Mattress slat for a bunk bed, 52,000 a year.

It lies across the bed on two ledges. The side rails' inner faces are 922 mm apart, and each ledge reaches 30 mm in from its rail. One screw hole in each ledge takes a 4 x 40 mm wood screw with an 8 mm countersunk head, 443 mm from the bed's centre line. The screw may go at most 21 mm into the ledge.

Slats are laid at up to 136 mm pitch. The gaps between them must be 60 to 75 mm, so that a child's foot or head isn't trapped. A person kneeling puts 1,000 N on two neighbouring slats. The mattress lies directly on top, so nothing may stand proud or snag.

Kneeling puts 500 N at the middle of a slat that spans 887 mm between the centres of its bearings: 111 Nm. A strip of 70 x 20 mm has 4,600 mm³ and reaches 24 MPa. That is fair for clear pine but not across a large knot, so the stock is sorted.

The 70 mm width also leaves 66 mm gaps at the widest pitch. The length, 912 mm, leaves 5 mm at each rail for easy laying and 25 mm of bearing on each ledge.

One 4.5 mm countersunk hole an end keeps the spacing and lets the slat flex. It lies 13 mm from the end, just over three screw diameters, to limit splitting. The slat is sawn from planed strip and left bare, with 3 mm rounded edges that don't cut the mattress.

The part in OpenSCAD (millimetres):

```openscad
// Slat.

$fn = 96;

POST_Y = 470;
THICK = 22;
EDGE = 3;
SIDE_OUT = 2;
SIDE_Y = POST_Y + SIDE_OUT;
SLAT_W = 70;
SLAT_T = 20;
SLAT_PLAY = 5;
SLAT_L = 2 * (SIDE_Y - SLAT_PLAY) - THICK;
LEDGE_W = 30;
SLAT_SCREW_OFF = 3;
SLAT_SCREW_Y = SIDE_Y - (THICK + LEDGE_W) / 2 - SLAT_SCREW_OFF;
WOOD_HEAD = 8;
WOOD_CLEAR = 4.5;
SIDES = [-1, 1];
eps = 0.01;

// Planed stock with eased edges, along x.
module board(length, width, height, edge = EDGE) {
    rotate([90, 0, 90])
        linear_extrude(length, center = true)
            offset(r = edge)
                square([width - 2 * edge, height - 2 * edge], center = true);
}

// Countersunk screw hole, down from z = 0.
module csk_hole(clear, head, angle, depth) {
    slope = tan(angle / 2);
    sink = (head - clear) / 2 / slope;
    rotate_extrude()
        polygon([
            [0, -depth - eps],
            [clear / 2, -depth - eps],
            [clear / 2, -sink],
            [head / 2 + eps * slope, eps],
            [0, eps]
        ]);
}

difference() {
    board(SLAT_L, SLAT_W, SLAT_T);
    for (s = SIDES)
        translate([s * SLAT_SCREW_Y, 0, SLAT_T / 2])
            csk_hole(WOOD_CLEAR, WOOD_HEAD, 90, SLAT_T);
}
```
